Close the back of a robotic hand over its drive and electronics, let out up to 6 W of motor heat, and carry two push buttons with 6.3 mm bodies; 25 a year. In millimetres from the adapter's face (X to the little finger, Y to the fingertips, Z out of the back), the palm's seam lies at Z 7 from X −38 to 36, a shelf ahead of Y 133 reaches Z 10.5, a 22 mm gearmotor lies at X −19, Z 19.5 from Y 91 to 148 with its terminals, and its bracket and sensor board run back to Y 55, up to Z 34. Two bus headers stand at X 22, Y 101 and 111, with pins up to Z 27.7, a switch neck of 4.8 mm at X 14, Y 103.5, and M2.5 threads at (24, 143, 17) and (−33.5, 149, 12.5) facing Z, (−34.6, 94, 11.5) facing the thumb, and (31.1, 94.5, 10.3) leaning 70° to the little finger. The circuit board lies at Z 9.5 to 11.1, from X −4.5 to 28 and Y 72 to 132. From Y 62 to 71 the frame's upright for a wrist post rises from the seam, where it spans X −3.7 to 27.3, to a round top of 5 mm radius about X 6.3, Z 20.6. The little finger's root swings out past X 31 ahead of Y 141.

The shape follows what lies beneath: a low deck at Z 20 over the board, and a hump at Z 38 over the motor. The can's top is at Z 30.5, which leaves room for leads above it under a 1.8 mm wall.

At 25 a year I print it in ABS with the rim on the bed, so supports mark mostly the inside.

Heat leaves by four slanted slots, 2.7 mm wide, in the slope beside the motor. Three arched gills toward the fingers and a slot at the wrist add to them.

Each header gets an oval shroud whose rim stands at Z 28, 0.3 mm above the pins, with a key for the plug. The ovals are 10.6 mm long. With the headers at Y 101 and 111, only 10 mm apart from middle to middle, they would overlap by 0.6 mm: the wall between them would have a gap 2.3 mm wide, and two plugs that fill their ovals would not fit side by side. So the second shroud stands at Y 113, which leaves 1.4 mm of wall, and I ask the circuit board's designer to move its header 2 mm toward the fingers, from Y 111 to Y 113; the board runs on to Y 132. I print no cover before that is agreed, because this one does not go on over a header at Y 111. The buttons sit in 9.4 mm bosses that lean 58° to the side.

Four screws clamp seats 2 mm thick. The front edge is cut away up to Z 10.75 to clear the shelf.

The part in CadQuery (millimetres):

```python
"""Back cover."""

import math
import cadquery as cq

PLAY = 0.25
LEFT = -38
WRIST_Y = 62
NOTCH_Y = 133
SEAM = 7
SHELF_Z = 10.5
WRIST_WALL = 9
COVER_WALL = 1.8
LEDGE = (-31, -5, 48, 2)  # under the encoder: X from, X to, Y of its end, Z of its underside
DECK, HUMP_X, VALLEY_X = 20, -24.5, 0
COVER_ROWS = [(86, 34.5, 38), (110, 36, 38), (134, 36, 38), (138, 36, 37), (142, 36, 34.6), (158, 36, 23.4), (163, 36, 21), (184, 36, 21)]
WRIST_BLOCK = [(34.5, SEAM, 0), (27.5, 19, 1.5), (5, 31.5, 9), (-12, 38.5, 5), (HUMP_X, 38.5, 2.5), (LEFT, 20, 3), (LEFT, SEAM, 0)]
RIDGE_Y, END_Y = 90.5, 52
END_BLOCK = [(LEDGE[1], SEAM, 0), (LEDGE[1], 34, 1), (-13, 37.5, 3), (-23.5, 37.5, 2), (LEDGE[0], 27, 2), (LEDGE[0], SEAM, 0)]
GEAR_BLOCK, GEAR_BLOCK_Y = [(-3.5, 21, 0), (-16.5, 40, 1.5), (-23.5, 40, 1.5), (-33.5, 21, 0)], (87, 100.5)
BROW_ROWS = [(0, (45, 156), (-11, 180.5), (-45, 152)), (12.5, (45, 156), (-11, 180.5), (-45, 152)), (15, (45, 154.5), (-11, 178.5), (-45, 150)), (42, (45, 118), (-14, 141), (-45, 115))]
GILLS, GILL_ARCH = [(-19, 0, 162.5, 2.4), (-25, -4, 157.3, 2.6), (-21.5, -8.5, 152.8, 1.6)], 1  # X from, X to, Y, width
VENT_X, VENT_Y, VENT_SKEW, VENT_PITCH, VENT_W, VENTS, LOUVRE_SINK = (-17.5, -8), 104.5, 15, 6, 4, 4, 0.6
BOSS_X, BOSS_Z, BOSS_YS, BOSS_LEAN, BOSS_D, BOSS_BORE = 5, 26, (113, 95.5), 58, 9.4, 6.6
SHROUD_X = 22
SHROUD_YS = (113, 101)  # 12 mm apart, for a wall between the ovals; the board's header at Y 111 must move to suit
SHROUD_Z = 28
TOGGLE = (14, 103.5)
DECK_SCREW, SHOULDER_SCREW, SIDE_SCREW = (24, 143, 19), (-33.5, 149, 14.5), (LEFT + 1.4, 94, 11.5)
HEEL_SCREW, HEEL_SCREW_LEAN = (33, 94.5, 11), 70  # on the little finger's side, square to the wall
COVER_GRIP, COVER_SEAT_R = 2, 3.9
SIDE_VENT, SIDE_VENT_SIZE = (-31.5, 83.5, 29), (7, 2.5)  # a slot in the wrist block's slope on the thumb's side
BOSS_BLEND, GEAR_BLOCK_BLEND = 0.8, 1
POST_PCD = 43
POST_ANGLE = -73


def polar(radius, degrees, centre=(0, 0)):
    return (centre[0] + radius * math.cos(math.radians(degrees)), centre[1] + radius * math.sin(math.radians(degrees)))


def block(x0, x1, y0, y1, z0, z1):
    return cq.Workplane("XY", origin=(x0, y0, z0)).box(x1 - x0, y1 - y0, z1 - z0, centered=False)


def rod(radius, place, length):
    """A cylinder that starts at a location; a negative length runs down from it."""
    return cq.Workplane(cq.Plane(place)).circle(radius).extrude(length)


def blended(corners, plane):
    """A closed outline through corners (a, b, blend); each corner is rounded over its blend length."""
    points = [plane.toWorldCoords(c[:2]) for c in corners]
    ends = [[p + (points[(k + s) % len(points)] - p).normalized() * corners[k][2] for s in (-1, 1)] for k, p in enumerate(points)]
    edges = []
    for k, (before, after) in enumerate(ends):
        if corners[k][2]:
            edges.append(cq.Edge.makeBezier([before, points[k], after]))
        edges.append(cq.Edge.makeLine(after, ends[(k + 1) % len(ends)][0]))
    return cq.Wire.assembleEdges(edges)


def inset(corners, wall):
    """The room inside an anticlockwise section. Its last side is the open one, and moves outward."""
    if not wall:
        return corners
    points = [cq.Vector(c[0], c[1], 0) for c in corners]
    normals = [cq.Vector(0, 0, 1).cross(b - a).normalized() for a, b in zip(points, points[1:] + points[:1])]
    walls = [wall] * (len(points) - 1) + [-0.5]
    moved = []
    for k, p in enumerate(points):
        m, n, a, b = normals[k - 1], normals[k], walls[k - 1], walls[k]
        turn = m.cross(n).z
        moved.append((p.x + (a * n.y - b * m.y) / turn, p.y + (b * m.x - a * n.x) / turn, 0.8 * corners[k][2]))
    return moved


def lofted(sections):
    """A solid through sections (Y, corners) across the hand."""
    return cq.Solid.makeLoft([blended(corners, cq.Plane.XZ(origin=(0, y, 0))) for y, corners in sections], True)


def slab(corners, z0, z1):
    outline = blended(corners, cq.Plane.XY(origin=(0, 0, z0)))
    return cq.Solid.extrudeLinear(outline, [], cq.Vector(0, 0, z1 - z0))


BOSSES = [cq.Location((BOSS_X, y, BOSS_Z), (0, BOSS_LEAN, 0)) for y in BOSS_YS]
COVER_SCREWS = [
    cq.Location(DECK_SCREW, (0, 0, 0)),
    cq.Location(SHOULDER_SCREW, (0, 0, 0)),
    cq.Location(SIDE_SCREW, (0, -90, 0)),
    cq.Location(HEEL_SCREW, (0, HEEL_SCREW_LEAN, 0)),
]


def post_lug(play):
    """The frame's upright for the wrist post on the back."""
    x, y = polar(POST_PCD / 2, POST_ANGLE)
    z, r = -y, 5 + play
    return (
        cq.Workplane("XZ", origin=(0, WRIST_Y, 0))
        .moveTo(x - r - 5, SEAM)
        .lineTo(x + r + 16, SEAM)
        .lineTo(x + r, z)
        .threePointArc((x, z + r), (x - r, z))
        .close()
        .extrude(-WRIST_WALL - play)
    )


def cover_skin(wall=0.0):
    """The cover's outer body or, with a wall, the room inside it."""

    def section(seam, top):
        slope = top - DECK
        return [(seam, SEAM, 0), (seam - 3.5, 16.5, 5), (21, DECK, 5), (VALLEY_X, DECK, slope / 3), (VALLEY_X - slope, top, min(slope / 2, 2)), (HUMP_X, top, 2.5), (LEFT, 18, 3), (LEFT, SEAM, 0)]

    def lowered(corners, by):
        return [(x, z - by * (z - SEAM) / 30, blend) for x, z, blend in corners]

    def brow(z, right, peak, left):
        back = wall * 1.5
        return blended([(left[0], 0, 0), (right[0], 0, 0), (right[0], right[1] - back, 0), (peak[0], peak[1] - back, 6), (left[0], left[1] - back, 0)], cq.Plane.XY(origin=(0, 0, z)))

    skin = (
        cq.Workplane(obj=lofted([(y, inset(section(seam, top), wall)) for y, seam, top in COVER_ROWS]))
        .intersect(cq.Solid.makeLoft([brow(*row) for row in BROW_ROWS], True))
        .union(lofted([(WRIST_Y + wall, inset(lowered(WRIST_BLOCK, 4), wall)), (WRIST_Y + 6, inset(WRIST_BLOCK, wall)), (RIDGE_Y - wall, inset(WRIST_BLOCK, wall))]))
        .union(lofted([(END_Y + wall, inset(lowered(END_BLOCK, 1.5), wall)), (END_Y + 3, inset(END_BLOCK, wall)), (WRIST_Y + 9, inset(END_BLOCK, wall))]))
    )
    if not wall:
        (rear, front), edge = GEAR_BLOCK_Y, GEAR_BLOCK_BLEND
        skin = skin.union(lofted([(rear, GEAR_BLOCK), (front - edge, GEAR_BLOCK), (front - 0.3 * edge, inset(GEAR_BLOCK, 0.3 * edge)), (front, inset(GEAR_BLOCK, edge))]))
    return skin


slope = cq.Plane(origin=(VALLEY_X, 0, DECK), xDir=(1, 0, -1), normal=(1, 0, 1))
high, low = ((x - VALLEY_X) * math.sqrt(2) for x in VENT_X)
window = (VENTS - 1) * VENT_PITCH + VENT_W
(crown_x, crown_z, _), (side_x, side_z, _) = WRIST_BLOCK[4:6]


def vent(y, width, depth):
    """A skewed opening in the slope, cut from 1 mm above it."""
    return (
        cq.Workplane(slope)
        .workplane(offset=1)
        .polyline([(high, y), (low, y + VENT_SKEW), (low, y + VENT_SKEW + width), (high, y + width)])
        .close()
        .extrude(-depth)
    )


def gill(x0, x1, y, width):
    """An arched slot with round ends."""
    half = (x1 - x0) / 2
    radius = (half**2 + GILL_ARCH**2) / (2 * GILL_ARCH)
    centre = ((x0 + x1) / 2, y + GILL_ARCH - radius)
    lean = math.degrees(math.asin(half / radius))
    inner, outer = radius - width / 2, radius + width / 2
    start = polar(inner, 90 + lean, centre)
    return (
        cq.Workplane("XY", origin=(0, 0, SHELF_Z + 5))
        .moveTo(*start)
        .threePointArc(polar(inner, 90, centre), polar(inner, 90 - lean, centre))
        .threePointArc(polar(width / 2, -lean, (x1, y)), polar(outer, 90 - lean, centre))
        .threePointArc(polar(outer, 90, centre), polar(outer, 90 + lean, centre))
        .threePointArc(polar(width / 2, 180 + lean, (x0, y)), start)
        .close()
        .extrude(25)
    )


boss = cq.Workplane("XY").circle(BOSS_D / 2).extrude(-11).faces(">Z").edges().fillet(BOSS_BLEND)

cover = cover_skin()
for place in BOSSES:
    cover = cover.union(boss.val().moved(place))
for y in SHROUD_YS:
    cover = cover.union(cq.Workplane("XY", origin=(SHROUD_X, y, SHROUD_Z)).slot2D(13, 7, 90).extrude(DECK - SHROUD_Z - 2))
cover = cover.cut(cover_skin(COVER_WALL))

# openings for the fingers, the little finger's root and the wrist post
cover = (
    cover.cut(block(-50, 50, NOTCH_Y - PLAY, 190, 0, SHELF_Z + PLAY))
    .cut(slab([(31, 141, 2), (40, 133, 0), (40, 170, 0), (32.5, 170, 0), (32.5, 156, 3), (31, 150, 2)], 0, 30))
    .cut(block(29, 40, 141, 156, 0, SHELF_Z + 5))
    .cut(post_lug(PLAY))
)

# vents and gills
for k in range(VENTS):
    cover = cover.cut(vent(VENT_Y + k * VENT_PITCH, VENT_W, 4.5))
cover = cover.cut(vent(VENT_Y, window, 1 + LOUVRE_SINK))  # the louvres lie sunk in their window
for row in GILLS:
    cover = cover.cut(gill(*row))
side = cq.Plane(origin=SIDE_VENT, xDir=(0, 1, 0), normal=(side_z - crown_z, 0, crown_x - side_x))
cover = cover.cut(cq.Workplane(side).slot2D(*SIDE_VENT_SIZE).extrude(2 * COVER_WALL, both=True))

# buttons, sockets and switch
for place in BOSSES:
    cover = cover.cut(rod(BOSS_BORE / 2, place, -14))
for y in SHROUD_YS:
    cover = cover.cut(cq.Workplane("XY", origin=(SHROUD_X, y, SHROUD_Z)).slot2D(10.6, 4.6, 90).extrude(-14))
for y in SHROUD_YS:  # a key for each plug
    cover = cover.union(cq.Workplane("XY", origin=(SHROUD_X + 2.3, y, SHROUD_Z - 1)).circle(0.7).extrude(-4.5))
cover = cover.cut(cq.Workplane("XY", origin=(*TOGGLE, DECK - 4)).circle(5.6 / 2).extrude(6))

# screw seats
for place in COVER_SCREWS[:2]:
    under = place * cq.Location((0, 0, -COVER_GRIP))
    cover = (
        cover.union(rod(COVER_SEAT_R, place, -COVER_GRIP))
        .cut(rod(2.6, place, 12))
        .cut(rod(3.5 + PLAY, under, -6))
    )
for place in COVER_SCREWS[2:]:
    cover = cover.union(rod(COVER_SEAT_R, place, -COVER_GRIP)).cut(rod(2.6, place, 3))
for place in COVER_SCREWS:
    cover = cover.cut(rod(1.45, place, -COVER_GRIP))
cover = cover.cut(block(0, 50, WRIST_Y, NOTCH_Y, 0, SEAM))

result = cover
```
